- Keeps a spring-opened hand tool shut in the pouch; set and freed by the thumb of the hand that squeezes.
- Datum: the axis of the upper link bolt, on which this part swings. The lower link bolt is parallel and directly below it. Both shanks are 6.4 mm, with hexagon heads 8 mm across flats.
- Bolt centres: 29.0 mm apart at full squeeze. The spring draws them together with about 70 N, and they should be held at 28 mm.
- Between handle and bolt head there is 2.9 mm. A bowed washer (0.9 mm as fitted, 50 N) and a 0.5 mm shim share it on the upper bolt.
- Swing limits with the tool shut: a bolt head 10 mm across flats, 17.5 mm ahead and 14.5 mm below; a handle ear of 8.5 mm radius, 11.2 mm behind and 14.5 mm below.
- Outdoors, dusty. 30,000 a year.

The two bolts want to come together, so the simplest lock is a strut between them. It is stamped from 1.5 mm DC01, which fills the slot beside the washer and shim, then case hardened for the eye and the seat.

The foot has a round seat of 3.2 mm radius, sunk 0.7 mm, which settles on the lower shank at 27.95 mm. At full squeeze that shank's face is 25.8 mm from the axis and the rear lip of the seat reaches only 25.4 mm, so it passes with 0.4 mm to spare. Let go, and the spring seats it. A second squeeze frees it.

The full waist at the rear meets the handle ear and stops the swing with the seat over the bolt.

The thumb tab is folded outward along the front edge and stands about 6.6 mm high, with a relief at the upper end of the fold. It ends above the lower bolt's head.

The model, in CadQuery:

```python
"""Latch. A strut between the link bolts: while its seat stands on the keeper, the spring can't bring them together."""

from math import cos, radians, sin
import cadquery as cq

JAW_LINK = (17.5, 14.5)  # link pivot on a jaw, from the jaw pivot
JAW_LATCHED = 1.7  # the angle of a jaw when the latch holds the tool nearly shut
LINK_HOLE = 6.5
PLAY = 0.1
LATCH_SHEET, LATCH_BEND_R = 1.5, 0.8
LATCH_OVER = 3.5
TAB_FACE, TAB_FROM, TAB_TO, TAB_HEIGHT, RELIEF = -4.7, -11.5, -23, 6.5, 1.6  # the tab ends clear of the keeper's head
TAB_BEND = LATCH_SHEET + LATCH_BEND_R
LATCH_FRONT = [(-2.5, 7), (-5.7, -1.5), (-6.3, TAB_FROM + RELIEF)]
LATCH_REAR = [(0.8, -21), (2.6, -13), (8.5, 5)]  # a full waist that stops on the lower handle's pivot ear
LATCH_FOOT = [(-3.6, -24), (-4.5, -25.4), (1.5, -25.4)]  # the keeper's seat is sunk in it
LATCH_HEEL = (0.788, -23.2576)  # middle of the arc from the foot to the waist
LATCH_EYE = LINK_HOLE + PLAY

LATCH_REACH = 2 * (JAW_LINK[1] * cos(radians(JAW_LATCHED)) - JAW_LINK[0] * sin(radians(JAW_LATCHED)))

# The flat of the latch up to its bend
bend = TAB_FACE + TAB_BEND
seat_angle = radians(-90 - LATCH_OVER)
latch = (
    cq.Workplane("XY")
    .moveTo(bend, TAB_FROM)
    .lineTo(bend, TAB_TO)
    .lineTo(*LATCH_FOOT[0])
    .lineTo(*LATCH_FOOT[1])
    .lineTo(*LATCH_FOOT[2])
    .threePointArc(LATCH_HEEL, LATCH_REAR[0])
    .threePointArc(LATCH_REAR[1], LATCH_REAR[2])
    .lineTo(*LATCH_FRONT[0])
    .threePointArc(LATCH_FRONT[1], LATCH_FRONT[2])
    .lineTo(bend, TAB_FROM + RELIEF)
    .threePointArc((bend + RELIEF / 2, TAB_FROM + RELIEF / 2), (bend, TAB_FROM))
    .close()
    .extrude(LATCH_SHEET)
    .moveTo(LATCH_REACH * cos(seat_angle), LATCH_REACH * sin(seat_angle))
    .circle((LINK_HOLE - PLAY) / 2)
    .cutThruAll()
)
for corner, radius in zip((LATCH_FRONT[0], LATCH_FRONT[-1], LATCH_REAR[-1], *LATCH_FOOT), (2, 1, 0.8, 2, 0.3, 0.5)):
    nearest = cq.selectors.NearestToPointSelector((*corner, LATCH_SHEET / 2))
    latch = latch.edges("|Z").edges(nearest).fillet(radius)
latch = latch.moveTo(0, 0).circle(LATCH_EYE / 2).cutThruAll()

bent = (
    cq.Workplane("YZ", origin=(bend, 0, 0))
    .moveTo(TAB_TO, 0)
    .rect(TAB_FROM - TAB_TO, LATCH_SHEET, centered=False)
    .revolve(90, (0, TAB_BEND), (1, TAB_BEND))
)

# The thumb tab beyond the bend (x is its height)
tab = (
    cq.Workplane("ZY", origin=(TAB_FACE, 0, 0))
    .moveTo(TAB_BEND, TAB_FROM)
    .bezier([(TAB_BEND, TAB_FROM), (TAB_HEIGHT, TAB_FROM - 2), (TAB_HEIGHT + 3, TAB_TO), (TAB_BEND, TAB_TO)])
    .close()
    .extrude(-LATCH_SHEET)
)

result = latch.union(bent).union(tab)
```
